At the tip of a hollow sheet-steel arm, high on a driverless truck, a depth camera must look forward and 32° down. This part holds the camera and closes the arm. From the top edge of the arm's end face, on the centre line: the arm is 60 mm wide and 32 mm high there. The camera measures 78 × 26 × 24 mm; the centre of its base lies 26 mm ahead and 63 mm below, with M3 threads, 7 mm deep, 22.5 mm either side. Its lead comes out of the arm 24 mm below the edge, with a plug of 12.4 × 6.5 mm already fitted; a slit rubber grommet, made for a 17 × 8 mm hole in a 4.8 mm wall, then goes round the lead. A plastic hood over the camera is held by two M4 screws, 16 mm above the edge and 18 mm either side. 300 a year are needed.

One bent plate can close the arm, aim the camera and hold the hood, so nothing needs adjusting between them. It is 4.76 mm S235, laser cut and bent once with a 5 mm inside radius; the steel can be welded to the arm.

The upright part is 60 mm wide like the arm. It rises 26 mm above the arm's top edge, which gives the hood's screws their place.

Below the arm the plate turns forward into a chin sloping 32°. The camera stands on it, so the bend alone sets the view. The chin widens to 96 mm and runs 54 mm from the bend, 9 mm past each end of the camera and 16 mm past its front. That shields the camera from knocks.

Two 3.4 mm holes take M3 × 10 screws from below; through the plate, about 5 mm of thread reaches the camera. A 17 × 8 mm slot passes the fitted plug with room to spare, then takes the grommet, which keeps the lead off the cut edge.

The model, in FreeCAD:

```python
"""Camera bracket. Closes the arm's tip, and is bent forward into the chin that carries the camera.

The origin lies on the floor, on the truck's centre line; z points up and the camera looks toward -y.
The top edge of the arm's end face is at y = -178.24, z = 1660.
"""

import math
import FreeCAD as App
import Part
from FreeCAD import Vector


def polar(radius, degrees, centre=(0, 0)):
    return (centre[0] + radius * math.cos(math.radians(degrees)), centre[1] + radius * math.sin(math.radians(degrees)))


SIDES = (-1, 1)  # left, right
PLATE_5 = 4.76
CLEAR = {3: 3.4, 4: 4.5, 5: 5.5, 6: 6.6, 8: 9, 10: 11}  # ISO 273 medium
CAMERA_CABLE_Z = 1636
CAMERA_SLOT = (17, 8)
CHIN, CHIN_X, CHIN_L, CAMERA_TILT = (-183, 1610), 48, 54, 32
BOOM_X = 30
VISOR_SCREWS = [(s * 18, 1676) for s in SIDES]
CAMERA_AT = 25
CAMERA_SCREW_X = 22.5


def bent(top, thickness, radius):
    """The section of the bent sheet, from its top edge down to the tip of the chin."""
    turn = 90 - CAMERA_TILT
    centre = (CHIN[0] - radius, CHIN[1] + radius * math.tan(math.radians(turn / 2)))
    tip = polar(CHIN_L, 180 + CAMERA_TILT, CHIN)

    def at(point):
        return Vector(-BOOM_X, *point)

    near = [at(polar(radius, -a, centre)) for a in (0, turn / 2, turn)]
    far = [at(polar(radius + thickness, -a, centre)) for a in (turn, turn / 2, 0)]
    near_top, far_top = at((CHIN[0], top)), at((CHIN[0] + thickness, top))
    near_tip, far_tip = at(tip), at(polar(thickness, -turn, tip))
    edges = [
        Part.LineSegment(near_top, near[0]),
        Part.Arc(*near),
        Part.LineSegment(near[2], near_tip),
        Part.LineSegment(near_tip, far_tip),
        Part.LineSegment(far_tip, far[0]),
        Part.Arc(*far),
        Part.LineSegment(far[2], far_top),
        Part.LineSegment(far_top, near_top),
    ]
    return Part.Face(Part.Wire([edge.toShape() for edge in edges]))


def slot(length, width, y, z):
    """A slot along x, drawn in (x, z) at this y."""
    r, h = width / 2, (length - width) / 2
    edges = [
        Part.LineSegment(Vector(-h, y, z - r), Vector(h, y, z - r)),
        Part.Arc(Vector(h, y, z - r), Vector(h + r, y, z), Vector(h, y, z + r)),
        Part.LineSegment(Vector(h, y, z + r), Vector(-h, y, z + r)),
        Part.Arc(Vector(-h, y, z + r), Vector(-h - r, y, z), Vector(-h, y, z - r)),
    ]
    return Part.Face(Part.Wire([edge.toShape() for edge in edges]))


CHIN_PLACE = App.Placement(Vector(0, *CHIN), App.Rotation(Vector(1, 0, 0), CAMERA_TILT))

strip = bent(VISOR_SCREWS[0][1] + 10, PLATE_5, 5).extrude(Vector(2 * BOOM_X, 0, 0))

chin = Part.makeBox(2 * CHIN_X, CHIN_L - 8, PLATE_5, Vector(-CHIN_X, -CHIN_L, -PLATE_5))
chin = chin.makeFillet(7, [e for e in chin.Edges if e.BoundBox.ZLength > PLATE_5 / 2])
chin = chin.transformed(CHIN_PLACE.toMatrix())

bracket = strip.fuse(chin).removeSplitter()

front = CHIN[0] - PLATE_5
cuts = [
    Part.makeCylinder(CLEAR[4] / 2, 3 * PLATE_5, Vector(x, front, z), Vector(0, 1, 0))
    for x, z in VISOR_SCREWS
]
cuts.append(slot(*CAMERA_SLOT, front, CAMERA_CABLE_Z).extrude(Vector(0, 3 * PLATE_5, 0)))
for s in SIDES:
    hole = Part.makeCylinder(CLEAR[3] / 2, 3 * PLATE_5, Vector(s * CAMERA_SCREW_X, -CAMERA_AT, -2 * PLATE_5))
    cuts.append(hole.transformed(CHIN_PLACE.toMatrix()))

result = bracket.cut(cuts).removeSplitter()
Part.show(result)
```
